We need the shorter of two legs under a tilted carton cradle, 300 a year.

It stands on a 12 mm steel floor plate, which has two holes for M12 screws from below, 45 mm apart across the machine. On top lies the cradle's spine, a 90 x 45 mm slotted profile with its 90 mm side across the machine. The spine's underside rises rearward at 45° and passes 417 mm above the plate on the leg's centreline. An 8 mm steel cheek on one side, flush with the spine's edge 45 mm from the centreline, ties leg and spine with M8 screws, 30 and 70 mm below the spine's underside.

Cartons weigh 8 kg. Allow for someone leaning on the cradle with 300 N, level, at the top of this leg. Fitters should be able to shift the cheek a little.

The same 90 x 45 mm slotted profile as the spine makes the leg flush with it on both sides, so a flat cheek bridges the joint. Its slots take M8 nuts anywhere along the length, which gives the fitter his adjustment.

The profile is sawn square at the foot and mitred at 45° on top, 417 mm long on the centreline, so the spine rests on the full cut face. The two round cores are 45 mm apart, which matches the floor plate. They are tapped M12, 32 mm deep, and need no added bracket.

A push of 300 N at the top gives 300 x 0.417 = 125 N m at the foot. The screws stand 22.5 mm from the edge that it tips over, so each pulls 125 / 0.0225 / 2 = 2.8 kN, a modest load for an M12 thread this deep in 6063-T6.

The model, in FreeCAD:

```python
"""Cradle front leg."""

import FreeCAD as App
import Part
from FreeCAD import Vector
from math import cos, radians, tan

SILL_H = 40
PAD_T = 20
FOOT_Z = SILL_H + PAD_T
CRADLE_FOOT_T = 12
LEG_Z = FOOT_Z + CRADLE_FOOT_T
GRID = 45
SLOT_LIP = 6
CRADLE_AT, CRADLE_TILT = (47, -1091, 432), 45
LEGS_Y = (-907, -695)
UP = Vector(0, 0, 1)


def rounded_bar(width, depth, radius, length, x=0, y=0):
    """An upright bar centred on (x, y), with its long edges rounded."""
    bar = Part.makeBox(width, depth, length, Vector(x - width / 2, y - depth / 2, 0))
    return bar.makeFillet(radius, [e for e in bar.Edges if e.BoundBox.ZLength > length / 2])


def make_profile(cells, length):
    """Slotted profile, 45 x 45 or 90 x 45, slot 10, with an M12 core in each cell."""
    half = GRID / 2
    right = [(5, half + 1), (5, half - SLOT_LIP), (10, half - SLOT_LIP), (10, half - 9), (5.5, half - 13)]
    corners = [*right, *[(-x, y) for x, y in right[::-1]]]
    points = [Vector(x, y, 0) for x, y in corners]
    slot = Part.Face(Part.makePolygon(points + points[:1])).extrude(UP * length)
    centres = [(k - (cells - 1) / 2) * GRID for k in range(cells)]
    slots = [(x, a) for x in centres for a in (0, 180)] + [(centres[0], 90), (centres[-1], 270)]

    cuts = [slot.rotated(Vector(0, 0, 0), UP, a).translated(Vector(x, 0, 0)) for x, a in slots]
    for x in (-1, 1):
        for y in (-1, 1):
            cuts.append(rounded_bar(6, 6, 1, length, x * (cells * GRID - 11) / 2, y * (GRID - 11) / 2))
    if cells == 2:
        cuts.append(rounded_bar(19, GRID - 6, 2, length))
    cuts += [Part.makeCylinder(10.3 / 2, length, Vector(x, 0, 0)) for x in centres]
    return rounded_bar(cells * GRID, GRID, 3, length).cut(cuts)


def core_threads(cells):
    """M12 threads, 32 deep, in the lower ends of the cores."""
    return [Part.makeCylinder(12 / 2, 32, Vector((k - (cells - 1) / 2) * GRID, 0, 0)) for k in range(cells)]


def leg_length(y):
    """From the floor plate to the underside of the sloping spine."""
    return CRADLE_AT[2] + (y - CRADLE_AT[1]) * tan(radians(CRADLE_TILT)) - 2 * GRID / cos(radians(CRADLE_TILT)) - LEG_Z


y = LEGS_Y[0]

# everything above the sloping top end
above = Part.makeBox(200, 200, 100, Vector(-100, -100, leg_length(y)))
above.rotate(Vector(0, 0, leg_length(y)), Vector(1, 0, 0), CRADLE_TILT)

leg = make_profile(2, leg_length(y) + GRID).cut(core_threads(2)).cut(above)

result = leg
Part.show(result)
```
